Heights count from this lid's lower edge and distances from its axis; it closes a bottle neck (thread 53.9 mm, 4 mm pitch, two turns, mouth at 16.6) on a gasket 55.8 mm across and 2.5 thick, and holds a basket with a 45.2 mm ring, 3 thick, a rim 0.8 above it and three 36° dogs, 47.8 across, whose undersides lie 2.3 below the ring's top; under each dog, 1.2 deep, a 6° stop at the tail ends the turn and a nib centred 29° on, 46.3 across, clicks home. A cover with knuckles 6.6 to 11 mm either side of centre turns 170° on a 3 mm pin (36.6 behind, 22.5 up), is lifted by a 4.6 mm coil spring round that pin, whose foot rests on this lid at 15.9, takes a 50 N push when open, and brings a seal pad down to 34.3 on the axis and a 5 mm vent plug down to 27.0, 17 behind; in front, a 12.7 mm wide button and its return spring work on a 2.5 mm pin (32.75 forward, 17.2 up), whose ends carry a latch with a 19.1 mm opening. Drinks reach 80 °C; 200,000 a year, with no unscrewing cores.

So many neighbours on one base favour one PP injection moulding, with side slides for the button housing and the hinge bracket. With no unscrewing core, the thread, the gasket groove and the bayonet track are turned afterwards.

The spout has an 18 mm bore and its lip stands at 35.3 mm, 1 mm into the pad. The 1.5 mm vent's lip stands at 27.8 mm, 0.8 mm into the plug. Under the roof, three ways in of 40° admit the dogs. The ledges between them overlap the dogs by 1 mm, with 0.2 mm of end play.

The housing is 18.4 mm wide, so the latch passes outside it, and a boss on its floor centres the button's spring. Behind, two gusseted lugs hold the hinge pin. The shelf between them falls away at 20° near its rear edge and stops the open cover there. The lugs are cored from outside to avoid thick lumps. Both pin holes are 0.08 mm under size for a press fit.

The part in FreeCAD (millimetres):

```python
"""Lid base."""

import FreeCAD as App
import Part
from FreeCAD import Vector
from math import cos, radians, sin, sqrt, tan

DRAFT = 1
SLOPE = tan(radians(DRAFT))
PLAY = 0.2
NECK_R = 25.7
PITCH, TURNS, THREAD_Z, THREAD_R = 4, 2, 4.5, 26.95  # the maker's own 54 x 4 neck finish
CREST, FLANK = 0.9, 25
RING_R, RING_T = 22.6, 3
DOGS = 3
DOG_ARC = 36
DOG_R = 23.9
DOG_Z = -2.3
STOP_ARC = 6
NIB_R, NIB_ANGLE, NIB_D = 23.15, 29, 5  # a nib under the head of each of the basket's dogs clicks into a notch of the ledge
BOWL_RIM_Z = 0.8
SKIRT_R, SKIRT_FOOT_R, RIM_R, BEAD_Z, DECK_Z = 30, 29.3, 31.7, 17.8, 22
NUT_R, NUT_Z = NECK_R + PLAY, (2.6, 11.2)  # the band that carries the thread
ROOT_R, ROOT_W = THREAD_R + PLAY, 1.6  # with no unscrewing core in the shop, the thread and the grooves behind it are turned
GROOVE_Z = THREAD_Z - PITCH + (ROOT_W - CREST) / 2 + PLAY * tan(radians(FLANK)) - 0.05  # its flank bears under the neck's thread
RELIEF_R, SEAT_R, SEAT_Z, SEAT_W = ROOT_R + 0.1, 27.9, 19, 2.65  # the gasket's rim lodges in a groove behind the thread
RECESS_R, ROOF_Z, DECK = RING_R + 0.3, SEAT_Z + 0.5 + RING_T + BOWL_RIM_Z, 2  # takes the basket's ring, above the mouth
LEDGE_Z = ROOF_Z - BOWL_RIM_Z + DOG_Z - PLAY  # the bayonet's square catching face
TRACK_R, TRACK_W, TRACK_SLOPE = DOG_R + 0.1, 0.8, 1.5  # the dogs' track over the ledges is turned with the thread
ENTRY_ARC = DOG_ARC + 4  # the dogs' ways in
STEP_R, STEP_Z, STEP_EDGE = RECESS_R + DECK, ROOF_Z + DECK, 1.4  # the raised deck over the recess
SPOUT_R, SPOUT_WALL, SPOUT_Z = 9, 1.7, 35.3
VENT_Y, VENT_D, VENT_Z, VENT_LIP = 17, 1.5, 27.8, 1.7  # lets air in behind the spout
PIVOT_Y, PIVOT_Z, PIVOT_D = -32.75, 17.2, 2.5
HOUSING_W = 18.4
HOUSING_Y = -36.2
HOUSING_Z = 4.6
HOUSING_CORNER = 4.5
POCKET_W, POCKET_Z, POCKET_CORNER = 14, 6.4, 2.4
FLOOR_Y = -29.6
NOSE_Z = 30.35
PIP_Z = -5.5
BOSS_D = 3.1
BOSS_H = 2
COVER_Z = DECK_Z + 0.5  # the gap lets the cover be pressed past the hook and the latch
HINGE_Y, HINGE_D, KNUCKLE_R, OPEN, HEEL_RISE = 36.6, 3, 4.2, 170, 30
LUG_X = (11.3, 15.5)
SHELF_Z, SHELF_T, SHELF_Y, GUSSET_Z = 15.9, 3.8, 45.5, 2.5
LUG_POCKET, LUG_RIM = 1.8, 2.4
GRIP = 0.08  # the lid base's holes are this much under the pins


def polar(radius, angle):
    return radius * cos(radians(angle)), radius * sin(radians(angle))


def side(y, z):
    """A point in the plane of the left lug's outer face."""
    return Vector(-LUG_X[1], y, z)


def polygon(points):
    return Part.Face(Part.makePolygon(points + points[:1]))


def rounded(face, corners):
    """The flat face with some corners rounded, each given as a point and a radius."""
    normal = face.normalAt(0, 0)
    plate = face.extrude(normal)
    for point, radius in corners:
        middle = point + normal * 0.5
        edge = min(plate.Edges, key=lambda e: e.CenterOfMass.distanceToPoint(middle))
        plate = plate.makeFillet(radius, [edge])
    return min(plate.Faces, key=lambda f: abs((f.CenterOfMass - corners[0][0]).dot(normal)))


def cylinder(radius, z, height):
    return Part.makeCylinder(radius, height, Vector(0, 0, z))


def thread(root_r, crest_r, crest_w, z, turns):
    """A right-hand ridge that starts on +x at height z."""
    half = crest_w / 2 + (crest_r - root_r) * tan(radians(FLANK))
    path = Part.Wire(Part.makeHelix(PITCH, PITCH / 2, crest_r))
    profile = Part.makePolygon([
        Vector(root_r, 0, -half),
        Vector(crest_r, 0, -crest_w / 2),
        Vector(crest_r, 0, crest_w / 2),
        Vector(root_r, 0, half),
        Vector(root_r, 0, -half),
    ])
    turn = path.makePipeShell([profile], True, True)
    return [
        turn.rotated(Vector(0, 0, 0), Vector(0, 0, 1), 180 * k).translated(Vector(0, 0, z + k * PITCH / 2))
        for k in range(2 * turns)
    ]


def u_form(y, width, closed_z, open_z, corner, depth, draft):
    """A U seen from the front, round at closed_z and square at open_z; it narrows by the draft from y to the back."""
    up = 1 if closed_z < open_z else -1
    ends = []
    for back in (0, depth):
        inset = back * tan(radians(draft))
        x, z, r = width / 2 - inset, closed_z + up * inset, corner - inset
        bend = r * (1 - cos(radians(45)))
        left = [Vector(-x, y + back, z + up * r), Vector(-x + bend, y + back, z + up * bend), Vector(-x + r, y + back, z)]
        right = [Vector(x - r, y + back, z), Vector(x - bend, y + back, z + up * bend), Vector(x, y + back, z + up * r)]
        open_left, open_right = Vector(-x, y + back, open_z), Vector(x, y + back, open_z)
        ends.append(Part.Wire([
            Part.LineSegment(open_left, left[0]).toShape(),
            Part.Arc(*left).toShape(),
            Part.LineSegment(left[2], right[0]).toShape(),
            Part.Arc(*right).toShape(),
            Part.LineSegment(right[2], open_right).toShape(),
            Part.LineSegment(open_right, open_left).toShape(),
        ]))
    return Part.makeLoft(ends, True, True)


def lug_pockets():
    """Each hinge lug is cored from outside."""
    back_y, foot_z, top_z = SHELF_Y - LUG_RIM, GUSSET_Z + LUG_RIM, BEAD_Z - 0.5
    low, high = side(back_y, SHELF_Z - SHELF_T - 1.5), side(back_y, top_z)
    outline = rounded(
        polygon([side(STEP_R - 2, foot_z), side(SKIRT_R, foot_z), low, high, side(STEP_R - 2, top_z)]),
        [(low, 2), (high, 2)],
    ).OuterWire
    floor = outline.makeOffset2D(-LUG_POCKET * tan(radians(3 * DRAFT))).Wires[0]
    pocket = Part.makeLoft([outline, floor.translated(Vector(LUG_POCKET, 0, 0))], True, True)
    return pocket.fuse(pocket.mirror(Vector(0, 0, 0), Vector(1, 0, 0)))


def track(floor_z, arc):
    """Room for the basket's dogs, from floor_z up; its roof slopes to leave a wall under the raised deck."""
    inner_r, eave_z = TRACK_R - TRACK_SLOPE, LEDGE_Z + TRACK_W
    profile = polygon([
        Vector(inner_r, 0, floor_z),
        Vector(TRACK_R, 0, floor_z),
        Vector(TRACK_R, 0, eave_z),
        Vector(inner_r, 0, eave_z + TRACK_SLOPE),
    ])
    return profile.revolve(Vector(0, 0, 0), Vector(0, 0, 1), arc)


def lid_moulding():
    """The lid base before its thread is cut."""
    stop = HEEL_RISE + OPEN - 180  # the shelf falls away at this angle, and the cover's heel lands on it
    shelf = lambda y: COVER_Z - (KNUCKLE_R + (y - HINGE_Y) * sin(radians(stop))) / cos(radians(stop))
    brink = HINGE_Y + ((COVER_Z - SHELF_Z) * cos(radians(stop)) - KNUCKLE_R) / sin(radians(stop))
    bore = lambda z: NUT_R + (NUT_Z[1] - z) * SLOPE * 0.6
    lip_r, face_z = SPOUT_R + SPOUT_WALL, SEAT_Z - 0.4  # stock on the gasket's seat
    foot, bead, rim = Vector(SKIRT_FOOT_R, 0, 0), Vector(SKIRT_R, 0, BEAD_Z), Vector(RIM_R, 0, DECK_Z)
    step, root = Vector(STEP_R - 0.06, 0, STEP_Z), Vector(lip_r + 0.5, 0, STEP_Z)
    lip, mouth = Vector(lip_r, 0, SPOUT_Z), Vector(SPOUT_R, 0, SPOUT_Z)
    throat, recess = Vector(SPOUT_R + 0.3, 0, ROOF_Z), Vector(RECESS_R - 0.08, 0, ROOF_Z)
    chord = rim - bead
    sagitta = 6 - sqrt(6 ** 2 - (chord.Length / 2) ** 2)
    bulge = (bead + rim) * 0.5 + Vector(chord.z, 0, -chord.x) * (sagitta / chord.Length)
    outline = [
        Part.Arc(foot, Vector(SKIRT_R - 0.1, 0, BEAD_Z / 2), bead).toShape(),
        Part.Arc(bead, bulge, rim).toShape(),
    ] + Part.makePolygon([
        rim, Vector(STEP_R, 0, DECK_Z), step, root, lip, mouth, throat, recess, Vector(RECESS_R, 0, face_z),
        Vector(bore(face_z), 0, face_z), Vector(bore(NUT_Z[0]), 0, NUT_Z[0] + 0.6), Vector(RELIEF_R, 0, NUT_Z[0]),
        Vector(RELIEF_R + 0.1, 0, 0), foot,
    ]).Edges
    wall = rounded(
        Part.Face(Part.Wire(outline)),
        [(foot, 0.7), (rim, 0.8), (step, STEP_EDGE), (root, 1.2), (lip, 0.75), (mouth, 0.75), (throat, 3), (recess, 0.5)],
    )
    base = wall.revolve(Vector(0, 0, 0), Vector(0, 0, 1), 360)

    # Vent: a hollow cone on the deck
    base = base.fuse(Part.makeCone(VENT_LIP + 1.8, VENT_LIP, VENT_Z - STEP_Z, Vector(0, VENT_Y, STEP_Z)))
    base = base.cut(Part.makeCone(VENT_LIP + 0.8, VENT_D / 2, DECK + 0.5, Vector(0, VENT_Y, ROOF_Z)))
    base = base.cut(Part.makeCylinder(VENT_D / 2, VENT_Z - ROOF_Z, Vector(0, VENT_Y, ROOF_Z)))

    # The bayonet's ways in, and a notch where each nib stands when its stop meets the ledge
    entry = track(face_z, ENTRY_ARC)
    for k in range(DOGS):
        turn = k * 360 / DOGS
        x, y = polar(NIB_R - NIB_D / 2, ENTRY_ARC - STOP_ARC + NIB_ANGLE + turn)
        notch = Part.makeCylinder(NIB_D / 2 + PLAY, LEDGE_Z + TRACK_W - face_z, Vector(x, y, face_z))
        base = base.cut(entry.rotated(Vector(0, 0, 0), Vector(0, 0, 1), turn)).cut(notch)

    # Button housing
    inside = cylinder(SKIRT_FOOT_R - 0.8, -1.5 * DECK_Z, 3 * DECK_Z)
    housing = u_form(HOUSING_Y, HOUSING_W, HOUSING_Z, DECK_Z + 1, HOUSING_CORNER, -NUT_R - HOUSING_Y, -DRAFT)
    housing = housing.cut(Part.makeBox(4 * RIM_R, 4 * RIM_R, DECK_Z, Vector(-2 * RIM_R, -2 * RIM_R, DECK_Z)))
    front = min(housing.Faces, key=lambda face: face.CenterOfMass.y)
    front_edges = sorted(front.Edges, key=lambda edge: edge.CenterOfMass.z)[:-1]
    housing = housing.makeFillet(0.5, front_edges).cut(inside)
    pocket = u_form(HOUSING_Y, POCKET_W, POCKET_Z, DECK_Z + 1, POCKET_CORNER, FLOOR_Y - HOUSING_Y, DRAFT)
    boss = Part.makeCone(BOSS_D / 2, BOSS_D / 2 - BOSS_H * tan(radians(5)), BOSS_H,
                         Vector(0, FLOOR_Y, PIVOT_Z + PIP_Z), Vector(0, -1, 0))
    base = base.fuse(housing).cut(pocket).fuse(boss)

    # Hinge bracket: two gusseted lugs with a shelf between them
    root_y, end_y, under_z, gap = SKIRT_R - 7, SHELF_Y + 1, SHELF_Z - SHELF_T, 2 * LUG_X[0] - 0.2
    across = Vector(2 * LUG_X[1], 0, 0)
    back, top, fore = [side(HINGE_Y + y, COVER_Z + z) for y, z in (polar(KNUCKLE_R, angle) for angle in (35, 85, 135))]
    low, high = side(SHELF_Y, under_z - 3), side(SHELF_Y, SHELF_Z + 1)
    outline = Part.makePolygon([
        fore, side(fore.y - fore.z + DECK_Z, DECK_Z), side(root_y, DECK_Z), side(root_y, GUSSET_Z - 1),
        side(SKIRT_R, GUSSET_Z), low, high, back,
    ]).Edges + [Part.Arc(back, top, fore).toShape()]
    bracket = rounded(Part.Face(Part.Wire(outline)), [(low, 2), (high, 2)]).extrude(across)
    spread = (end_y - root_y) * tan(radians(DRAFT * 0.6))
    between = polygon([
        Vector(-gap / 2, root_y, 0),
        Vector(gap / 2, root_y, 0),
        Vector(gap / 2 + spread, end_y, 0),
        Vector(-gap / 2 - spread, end_y, 0),
    ]).extrude(Vector(0, 0, 2 * DECK_Z))
    above_shelf = polygon([
        side(0, SHELF_Z + 0.5),
        side(brink, SHELF_Z),
        side(end_y, shelf(end_y)),
        side(end_y, NOSE_Z),
        side(0, NOSE_Z),
    ]).extrude(across).common(between)
    under_shelf = u_form(root_y, gap, under_z - 0.2, -1, 2, end_y - root_y, -DRAFT * 0.6)
    base = base.fuse(bracket.cut(above_shelf).cut(under_shelf).cut(lug_pockets()).cut(inside))

    for y, z, diameter in [(PIVOT_Y, PIVOT_Z, PIVOT_D), (HINGE_Y, COVER_Z, HINGE_D)]:
        pin = Part.makeCylinder((diameter - GRIP) / 2, 2 * RIM_R, Vector(-RIM_R, y, z), Vector(1, 0, 0))
        base = base.cut(pin)
    return base.removeSplitter()


# The thread's relief, the gasket's groove and the bayonet's track
base = (
    lid_moulding()
    .cut(cylinder(RELIEF_R, NUT_Z[1], SEAT_Z - NUT_Z[1]))
    .cut(cylinder(SEAT_R, SEAT_Z - SEAT_W, SEAT_W))
    .cut(track(LEDGE_Z, 360))
    .removeSplitter()
)
grooves = thread(NUT_R - 0.3, ROOT_R, ROOT_W, GROOVE_Z, TURNS + 1)

result = base.cut(grooves).removeSplitter()
Part.show(result)
```
